Two electrical boxes on each vehicle have the same open rim, and each needs a seal against rain and hose water under its flat steel cover. The rim measures 72 × 224 mm outside with 5 mm corner radii, and its wall is 2.5 mm thick.

From the rim's middle, screw posts of 8 mm diameter stand at (±31.5, ±107.5). Each carries a pip, 5 mm across and 2 mm high, on which the cover seats; the screw goes down through it. So the seal has exactly 2 mm of height when closed.

For repairs one cover comes off its box; the other is welded to the frame, and its box comes off downward. The seal should stay on the cover. Water must not get in along the screws either. 200 a year.

The pips fix the closed height, so the free thickness sets the squeeze: 3 mm pressed to 2 is a third, enough to follow a slightly uneven rim without bowing the cover. Closed-cell foam doesn't soak up water, and a self-adhesive back keeps it on the cover.

The frame is 4 mm wide, against a wall of 2.5. The extra 1.5 mm inside keeps the wall covered where a side strays outward. The corners have no such room: the holes fit the pips without play, and foam caught under a pip would hold the cover off it. So the seal is first laid on the box, over its pips and sticky side up, and then box and cover are pressed together. At each corner it widens to a 9 mm pad with a 5 mm hole for the pip. That leaves 3 mm or more of foam round the pip on the inner side. The post squeezes only the first 1.5 mm of it, (8 − 5) / 2, and this ring keeps water that creeps down a screw out of the box.

It is cut by laser from sheet, with the holes in the same pass, so a change of box costs no new tool.

The part in OpenSCAD (millimetres):

```openscad
// Box gasket.

$fn = 96;

BOX = [72, 224, 33];
BOX_R = 5;
LID_INSET = 4.5;
SEAL_FREE = 3;
SEAL_LAP = 4;
PIP_D = 5;

function square_of(x, y) = [for (j = [-1, 1], i = [-1, 1]) [i * x / 2, j * y / 2]];

function lid_screws(size) = square_of(size[0] - 2 * LID_INSET, size[1] - 2 * LID_INSET);

module rounded_rectangle(x, y, r) {
    offset(r = r)
        square([x - 2 * r, y - 2 * r], center = true);
}

module gasket(size) {
    linear_extrude(height = SEAL_FREE)
        difference() {
            union() {
                difference() {
                    rounded_rectangle(size[0], size[1], BOX_R);
                    square([size[0] - 2 * SEAL_LAP, size[1] - 2 * SEAL_LAP], center = true);
                }
                for (p = lid_screws(size))
                    translate([p[0] - sign(p[0]), p[1] - sign(p[1])])
                        rounded_rectangle(2 * LID_INSET, 2 * LID_INSET, 3);
            }
            for (p = lid_screws(size))
                translate(p)
                    circle(d = PIP_D);
        }
}

gasket(BOX);
```
